The front ball bearing of a motor must be kept from moving rearward under 497 N. Taking the outer ring's rear face as zero, the ring is 80 mm across with a flat land from 67 to 78 mm, and it stands 0.1 mm proud of an aluminium boss with four M4 threads on a 90 mm circle. The part goes in through a stator bore of 100 mm; behind it turn a 78 mm balance ring from 5 mm on and magnets 98.4 mm across from 8 mm on, and a 49 mm shaft collar turns in its middle. It works in dry air at up to 100 °C, and 4,000 are needed a year.

A flat ring does this, so I cut it by laser from S355 plate, drill it in a jig and zinc plate it.

The outside is 98.5 mm, which passes the stator bore with 0.75 mm a side and leaves 2 mm of steel outside the screw holes. The bore is 71 mm: the ring bears on 3.5 mm of the outer ring's land, all round, and stays clear of the inner ring and the turning collar.

Thickness is 4 mm. That leaves 1 mm to the balance ring, and low button heads of 2.2 mm keep 1.8 mm to the magnets.

Because the bearing stands 0.1 mm proud, the four screws clamp the bearing before the boss. They pull 6 mm outside its land, so at about 0.9 kN each the flat ring tilts until its rim meets the boss too; by then some 3.7 kN holds the bearing, seven times the thrust. The thrust adds only 124 N to each. Their holes are 4.5 mm.

The part in CadQuery (millimetres):

```python
"""Bearing retainer."""

import cadquery as cq

METRIC = {2.5: (0.45, 2.9, 4.5, 2), 3: (0.5, 3.4, 5.5, 2.5), 4: (0.7, 4.5, 7, 3), 5: (0.8, 5.5, 8.5, 4), 8: (1.25, 9, 13, 6), 12: (1.75, 13.5, 18, 10)}
RETAINER_D, RETAINER_BORE, RETAINER_T, RETAINER_PCD = 98.5, 71, 4, 90

retainer = (
    cq.Workplane("XY")
    .circle(RETAINER_D / 2)
    .circle(RETAINER_BORE / 2)
    .extrude(RETAINER_T)
    .faces(">Z")
    .workplane(origin=(0, 0, RETAINER_T))
    .polarArray(RETAINER_PCD / 2, 45, 360, 4)
    .hole(METRIC[4][1])
)

result = retainer
```
